A robot's base needs a hard stop that still allows a full turn. A dog swings on a pin and is pushed over by a striker under the turning part; this piece carries the dog and catches it. Heights are in mm from the base's machined pad, distances from the turning axis.
- Pad: 174 to 248 out, 160 wide; it may be tapped.
- Dog: 23.8 thick, 19 wide, edges bevelled by 6, centred 196 out. It pivots at height 10, stands 63.5 above its pin and must rest at 33 degrees each way.
- Pin: 10 across, with a 12 press seat at its front end.
- An M12 spring plunger steadies the dog at height 48.
- Striker: 26 across, 193 out, tip at height 49. The turning part's underside is at 77.
- A reducer 334 across stands behind.
- Worst push: 25 kN sideways at height 53, from full motor torque.
- Needed: 1,500 a year.

The dog must lie flat on solid metal at both ends of its swing, so the piece is a block with a fan-shaped slot, milled from S235, tumbled and powder-coated. The slot, the cheek's inner face, the pin's bores and the plunger's thread are masked: the dog has only 0.2 mm of play, and a coat of 0.08 mm on each side would take 0.16 of it. The underside and the seats of the two screw heads are masked too, as paint creeps under load and would let the screws go slack. It is 116 mm wide, 42 deep and 62 high.

The slot's flanks lean 33 degrees each way to match the dog. Walls of 8 mm in front and 10 behind hold the pin. The front wall rises as a cheek to carry the plunger, and the striker passes it by 2 mm.

Two M12 screws stand 44 mm either side of the middle, through a 30 mm base. In the worst push they share the 25 kN in shear, and tipping pulls the far one with 25 × 53/102 = 13 kN.

The flank is the weak place. The dog's leverage makes about 59 kN there, on roughly 13 by 12 mm, or 380 MPa. S235 yields at 235, so a crash at full torque dents the flank and the bracket is then replaced.

The model, in CadQuery:

```python
"""Stop bracket. The origin is on the turning axis, 213 below the base's machined pad; the bracket stands toward -X, its front facing outward."""

import cadquery as cq

CLEAR = 13.5
BRACKET_SEAT, BRACKET_TOP, CHEEK_TOP = 213, 243, 275
BRACKET_X, EAR_BACK, BRACKET_SCREWS = (-216, -174), -186, [(-201, -44), (-201, 44)]
BRACKET = [(58, BRACKET_SEAT), (58, BRACKET_TOP), (22, BRACKET_TOP), (22, CHEEK_TOP)]
DOG_X = (-208, -184)
DOG_AT = (0, 223)
DOG_HALF = 9.5
DOG_SWING = 33
PLUNGER_AT = (0, 261)
DOG_EDGE, SLOT_STEP = 6, 232  # the dog's bevels clear the slot's round corners

DEPTH = BRACKET_X[1] - BRACKET_X[0]


def slot(half, bottom, top):
    """A slot for the dog, with round corners."""
    return (
        cq.Workplane("XY", origin=((DOG_X[0] + DOG_X[1]) / 2, 0, bottom))
        .rect(DOG_X[1] - DOG_X[0], 2 * half)
        .extrude(top - bottom)
        .edges("|Z")
        .fillet(DOG_EDGE + 0.5)
    )


front = cq.Workplane("YZ", origin=(BRACKET_X[0], 0, 0))

bracket = (
    front.polyline(BRACKET + [(-y, z) for y, z in reversed(BRACKET)])
    .close()
    .extrude(DEPTH)
    .edges(
        cq.selectors.BoxSelector(
            (BRACKET_X[0], -23, BRACKET_TOP - 1), (BRACKET_X[1], 23, BRACKET_TOP + 1)
        )
    )
    .fillet(6.5)
    .edges("|X and >Z")
    .fillet(4)
    .edges("|X and (<Y or >Y)")
    .fillet(3)
    .faces("<X")
    .edges()
    .chamfer(0.8)
)

dog_bore = front.moveTo(*DOG_AT).circle(10 / 2).extrude(DEPTH)
dog_counterbore = front.moveTo(*DOG_AT).circle(12 / 2).extrude(10)
plunger_hole = front.moveTo(*PLUNGER_AT).circle(12 / 2).extrude(12)

ear_backs = (
    cq.Workplane("YZ", origin=(EAR_BACK, 0, 0))
    .pushPoints([(-51, 228), (51, 228)])
    .rect(42, 56)
    .extrude(BRACKET_X[1] - EAR_BACK)
)
cheek_back = cq.Workplane("XY", origin=(DOG_X[0], -42, BRACKET_TOP)).box(
    48, 84, CHEEK_TOP - BRACKET_TOP, centered=False
)
screw_holes = (
    cq.Workplane("XY", origin=(0, 0, BRACKET_TOP))
    .pushPoints(BRACKET_SCREWS)
    .circle(CLEAR / 2)
    .extrude(BRACKET_SEAT - BRACKET_TOP - 0.3)
)

result = (
    bracket.cut(dog_bore)
    .cut(dog_counterbore)
    .cut(plunger_hole)
    .cut(ear_backs)
    .cut(cheek_back)
    .cut(slot(17, SLOT_STEP, BRACKET_TOP))
    .cut(slot(DOG_HALF, BRACKET_SEAT - 0.5, SLOT_STEP))
    .cut(screw_holes)
)

for side in (-1, 1):
    swung = (
        slot(DOG_HALF, -DOG_HALF - 0.5, 31)
        .rotate((0, 0, 0), (1, 0, 0), side * DOG_SWING)
        .translate((0, *DOG_AT))
    )
    result = result.cut(swung)
```
